Two rubber lip seals, 30 x 47 x 7, keep the sea out of a rotating underwater joint. Under pressure a seal would creep inward, so each needs a firm support behind it.

- Housing bore: 47. The rotating sleeve inside it is 30 across.
- Space behind each seal: 5 long.
- Behind the inner seal's support stands a ball bearing, 25 x 47 x 12. Only its fixed outer ring may be touched, which lies outside a 40 mm circle.
- Behind the outer seal's support stands the inner seal, its open side toward the support. Only its outer rim, from 44 to 47, may be touched, not its lip. The same part should serve in both places.
- Pressure: 3.5 MPa on one seal at a time, 3.6 kN in all.
- Grease, and sea water if a seal fails. The sleeve turns at 15 rpm.
- 24 a year.

The rubber mustn't be squeezed through the gap at the sleeve, yet the support mustn't rub. A bore of 30.6 leaves 0.3 all round.

The force has to end in the bearing's outer ring. On the bearing's side I open the bore to 40 for a depth of 1, so the turning inner ring runs free. What remains to bear is a rim from 40 to 46.9: 3.6 kN on about 430 mm², inside the chamfer, is under 9 MPa. The 4 mm of metal left over the relief carries the pressure across a 4.7 overhang at about 15 MPa.

At such stresses 6061 is ample, and the ring is quickly turned from hollow bar. The outside is 46.9, so it slides into the 47 bore by hand, with 0.3 chamfers to start it. Between the two seals the relief does nothing, but does no harm either. There the ring stands on the inner seal's rim alone, from 44 to 46.3 inside the chamfer: 3.6 kN on about 160 mm² is 22 MPa. Held only at its edge, the ring bends to about 75 MPa, well under the 276 at which 6061-T6 yields. But rubber alone would give way under 22 MPa and let the outer seal creep, so the seals must have a steel case that runs their full 7 mm. With such seals, one part serves both places.

CAD program (FreeCAD, mm):

```python
"""Seal backing."""

import FreeCAD as App
import Part
from FreeCAD import Vector

SEAL_W = 7
WRIST_BEARINGS_Z = (-60, -24)

bottom = WRIST_BEARINGS_Z[1] + 12
height = -SEAL_W - bottom

# carries the sea's 3.6 kN from the wrist seal to the bearing's outer ring
outside = Part.makeCylinder(46.9 / 2, height, Vector(0, 0, bottom))
rims = [e for e in outside.Edges if isinstance(e.Curve, Part.Circle)]
outside = outside.makeChamfer(0.3, rims)

bore = Part.makeCylinder(30.6 / 2, height, Vector(0, 0, bottom))
recess = Part.makeCylinder(40 / 2, 1, Vector(0, 0, bottom))

result = outside.cut(bore).cut(recess).removeSplitter()
Part.show(result)
```
